Two sealed computers of 7 kg each ride in front of a mine rover's drive box, one ahead of the other. I need the bar that runs under one side of both.

Measure from the hole in the box's wall, on its outer face. The wall is 3 mm thick, the hole is 5.5 mm, and it can be reached from inside. The computers' undersides lie 10 mm above that hole's centre. Each has an M5 thread, 12 mm deep, above the bar's centreline, 47 and 143 mm from the wall. At 185 mm a 20 mm square cross bar runs past the end, with a 5.5 mm hole at the same height, reached from the front.

The bar carries half of each computer, 35 N, or about 100 N in jolts. The cross bar is held up too. There is 30 mm free below the computers. It is wet and gritty down there. Two a year.

The bar has to join a wall, a cross bar and two computers within 20 mm of height, so I take 20 mm slotted profile in anodised 6063. It is sawn to 185 mm, the distance between wall and cross bar. Its core hole of 4.2 mm takes an M5 thread, 15 mm deep, at each end, so both end joints need one screw and no bracket.

The computers are screwed from below, at 47 and 143 mm. A head resting on the groove's 1.8 mm lips would bend them. A 10 mm bore, 6.2 mm deep, lets it through to the core instead. An M5 x 25 screw then has 13.8 mm in the bar and 11.2 mm in the computer, just short of the bottom of its 12 mm thread. The heads also end up inside the profile, where stones can't catch them.

With 100 N at each computer and both ends held, bending stress stays under 10 MPa.

CAD program (build123d, mm):

```python
"""Bottom side bar. The origin is the centre of the wall's hole, on its outer face; z runs along the bar to the cross bar, and y points up to the computers."""

import math
from types import SimpleNamespace
from build123d import *

CLEAR = {2.5: 2.9, 3: 3.4, 4: 4.5, 5: 5.5, 6: 6.6, 8: 9, 10: 11}
P20 = SimpleNamespace(side=20, gap=5.3, lip=1.8, wide=5.6, deep=6.2, core=4.2, m=5, nut=(11.5, 8, 3.2))
HEAD_BORE = 10  # a frame screw's head goes through the lips of the groove, and bears on the profile's core
BOX_Y1 = 385
CAGE_Y = -580
PC_Y = (-528, -432)
UP, DOWN = (Align.CENTER, Align.CENTER, Align.MIN), (Align.CENTER, Align.CENTER, Align.MAX)
ADD, CUT = Mode.ADD, Mode.SUBTRACT
X, Y, Z = Vector(1, 0, 0), Vector(0, 1, 0), Vector(0, 0, 1)
FLIP = Rot(180, 0, 0)


def polar(r, angle):
    return r * math.cos(math.radians(angle)), r * math.sin(math.radians(angle))


def spot(at, z, x=None):
    """A place whose z points out of the face."""
    z = Vector(z)
    return Plane(origin=at, z_dir=z, x_dir=x or (Y if abs(z.X) > 0.9 else X if abs(z.X) < 1e-9 else Z)).location


def pegs(d, height, spots, mode=ADD):
    with Locations(*spots):
        Cylinder(d / 2, height, align=UP, mode=mode)


def rod(d, z0, z1, mode=ADD):
    pegs(d, abs(z1 - z0), [Pos(0, 0, min(z0, z1))], mode)


def slab(points, z0, z1, plane=Plane.XY, mode=ADD):
    """Extrudes an outline of (x, y) from z0 to z1; a third number is the radius at that corner."""
    with BuildSketch(plane.offset(z0)) as shape:
        Polygon(*[p[:2] for p in points], align=None)
        for p in points:
            if len(p) > 2:
                fillet(shape.vertices().sort_by_distance((*p[:2], 0))[0], p[2])
    extrude(shape.sketch, amount=z1 - z0, dir=plane.z_dir, mode=mode)


def both_sides(points):
    return [*points, *[(-p[0], *p[1:]) for p in points[::-1]]]


def holes(d, depth, spots):
    with Locations(*spots):
        Cylinder(d / 2, depth, align=DOWN, mode=CUT)


def profile_outline(p):
    half, gap = p.side / 2, p.gap / 2
    knee = p.wide + 0.065 * p.side
    root = p.wide - (knee - (half - p.deep))
    groove = [(gap, half), (gap, half - p.lip), (p.wide, half - p.lip), (p.wide, knee), (root, half - p.deep)]
    side = [(half - 0.06 * p.side, half), *both_sides(groove), (0.06 * p.side - half, half)]
    return [tuple(round(v, 3) for v in polar(math.hypot(x, y), math.degrees(math.atan2(y, x)) + a)) for a in (0, 90, 180, 270) for x, y in side]


p = P20
length = -CAGE_Y - 10 - BOX_Y1
ends = (0, 1)
heads = [(-Y, [-y - BOX_Y1 for y in PC_Y])]

with BuildPart() as profile:
    slab(profile_outline(p), 0, length)
    rod(p.core, 0, length, CUT)
    if ends:
        holes(p.m, 3 * p.m, [(FLIP, Pos(0, 0, length))[k] for k in ends])
    for side, heights in heads:
        across = [spot(side * p.side / 2 + Z * z, side) for z in heights]
        holes(CLEAR[5], p.side, across)
        holes(HEAD_BORE, p.deep, across)

result = profile.part
```
